- Threaded connection for pipes, valves and sensors on a steam autoclave. One type must serve all places: 15 per machine, 9,000 a year.
- Ten sit on the pressure vessel: nine on a cylinder of 193 mm outside radius, one on the crown of its dished end. Each sits over a 13.5 mm hole.
- Five sit on the water reservoir, over 13.5 mm holes in flat stainless sheet 1.2 mm thick.
- Fittings have G1/4 male threads 9 mm long. At two reservoir places one fitting enters from outside and another from inside, through the wall.
- The vessel's insulation ends 17 mm off the shell, and its tightest opening is 22.5 mm. Fittings must seat clear of it.
- Steam up to 134 °C and 2.8 bar, tested at 4.2 bar; water in the reservoir.

One socket has to suit a curved vessel and a thin tank, so I made it a plain round: 22 mm across, 22 mm long, tapped G1/4 right through. It is turned from 316L bar, which resists steam and welds to both walls.

- **Length:** it stands 5 mm out of the insulation, so a fitting's hexagon turns freely. On the tank, the outer fitting enters 9 mm and the inner one 7.8 mm beyond the wall. That leaves about 5 mm between their ends.
- **Diameter:** it passes the 22.5 mm opening and leaves 4.4 mm of wall outside the thread. Pressure hardly loads that wall: 0.42 N/mm² on a 13.16 mm bore is 57 N. The metal is there for welding and for tightening fittings.
- **Flat foot:** on the shell's curve the gap at the edge is 11² / (2 x 193) = 0.3 mm. The weld bridges that, so no saddle has to be cut and every socket is the same.

CAD program (CadQuery, mm):

```python
"""Socket."""

import cadquery as cq

G14 = 13.16
SOCKET_D = 22
SOCKET_L = 22

result = (
    cq.Workplane("XZ")
    .polyline([
        (G14 / 2, 0),
        (SOCKET_D / 2, 0),
        (SOCKET_D / 2, SOCKET_L - 0.5),
        (SOCKET_D / 2 - 0.5, SOCKET_L),
        (G14 / 2, SOCKET_L),
    ])
    .close()
    .revolve(360, (0, 0, 0), (0, 1, 0))
)
```
